- Job: closes the outer side of a robot's upper arm, over two holes through which the joint screws and cables are reached.
- The arm's outer face is flat. Its outline has round ends of 79 and 61 mm radius, 360 mm apart, joined by slightly hollow flanks of 1,634 mm radius.
- Holes in that face: 116 mm across at the large end's centre, 84 mm at the small end's.
- Twenty M4 threads, 8 mm deep, equally spaced on a like outline 11 mm further in, starting at the middle of the large end.
- A 1 mm rubber gasket, 16 mm wide, lies under the rim.
- Dust and water jets, IP65. No load but the gasket's.
- 150 a year; visible from outside.

With a flat face to close and no load to carry, a plain sheet is enough. I cut it by laser from 3 mm 5052 aluminium and paint it with the arm. A casting would need a pattern and milling and would seal no better.

The outline follows the arm's face, 3 mm inside its edge, so a small error in position does not show as an overhang. That gives end radii of 76 and 58 mm and a length of 76 + 360 + 58 = 494 mm. At the ends, 18 and 16 mm of plate remain outside the openings, which is room for the gasket.

Twenty holes of 4.5 mm match the threads, about 55 mm apart. They lie 8 mm from the edge, on the middle of the gasket, so each screw presses both halves of its width evenly. The program draws both outer edges sharp. Hands meet them, so they must be broken by 0.5 mm after cutting, before the plate is painted.

The part in FreeCAD (millimetres):

```python
"""Arm plate."""

import math

import FreeCAD as App
import Part
from FreeCAD import Vector

ARM_LENGTH = 360
CLEARANCE = {3: 3.4, 4: 4.5, 5: 5.5, 6: 6.6, 8: 9, 10: 11}
SHEET = 3.04
ARM_HUB_R = 113
ARM_END_R = 95
ARM_FLANK_R = 1600
ARM_PLATE_INSET = 37
ARM_PLATE_RIM, ARM_PLATE_SCREW_COUNT = 16, 20  # width of its gasket


def arm_outline(by):
    """The upper arm seen along its axes: two round ends and two hollow flanks."""
    to_hub, to_end = ARM_FLANK_R + ARM_HUB_R, ARM_FLANK_R + ARM_END_R
    along = (to_hub ** 2 - to_end ** 2 + ARM_LENGTH ** 2) / (2 * ARM_LENGTH)
    centre, end = Vector(math.sqrt(to_hub ** 2 - along ** 2), along, 0), Vector(0, ARM_LENGTH, 0)
    low = Vector(centre).normalize() * (ARM_HUB_R - by)
    high = end + (centre - end).normalize() * (ARM_END_R - by)
    waist = centre - Vector(ARM_FLANK_R + by, 0, 0)
    left = lambda p: Vector(-p.x, p.y, 0)
    arcs = (
        (left(low), Vector(0, by - ARM_HUB_R, 0), low),
        (low, waist, high),
        (high, Vector(0, ARM_LENGTH + ARM_END_R - by, 0), left(high)),
        (left(high), left(waist), left(low)),
    )
    return [Part.Arc(*arc).toShape() for arc in arcs]


def point_along(edges, distance):
    """The point at that distance along a chain of edges."""
    for edge in edges:
        if distance <= edge.Length:
            break
        distance -= edge.Length
    return edge.valueAt(edge.getParameterByLength(distance))


def spaced(edges, count):
    """Places evenly spaced along a closed outline, from the middle of its first edge."""
    length = sum(e.Length for e in edges)
    start = edges[0].Length / 2
    points = [point_along(edges, (start + k * length / count) % length) for k in range(count)]
    return tuple((round(p.x, 1), round(p.y, 1)) for p in points)


def flat_piece(edges, thickness, *holes):
    """Cut from sheet: an outline and rows of (diameter, places)."""
    piece = Part.Face(Part.Wire(edges)).extrude(Vector(0, 0, thickness))
    tools = [Part.makeCylinder(d / 2, thickness + 2, Vector(x, y, -1)) for d, at in holes for x, y in at]
    return piece.cut(tools)


ARM_PLATE_SCREWS = spaced(arm_outline(ARM_PLATE_INSET + ARM_PLATE_RIM / 2), ARM_PLATE_SCREW_COUNT)

result = flat_piece(arm_outline(ARM_PLATE_INSET), SHEET, (CLEARANCE[4], ARM_PLATE_SCREWS))
Part.show(result)
```
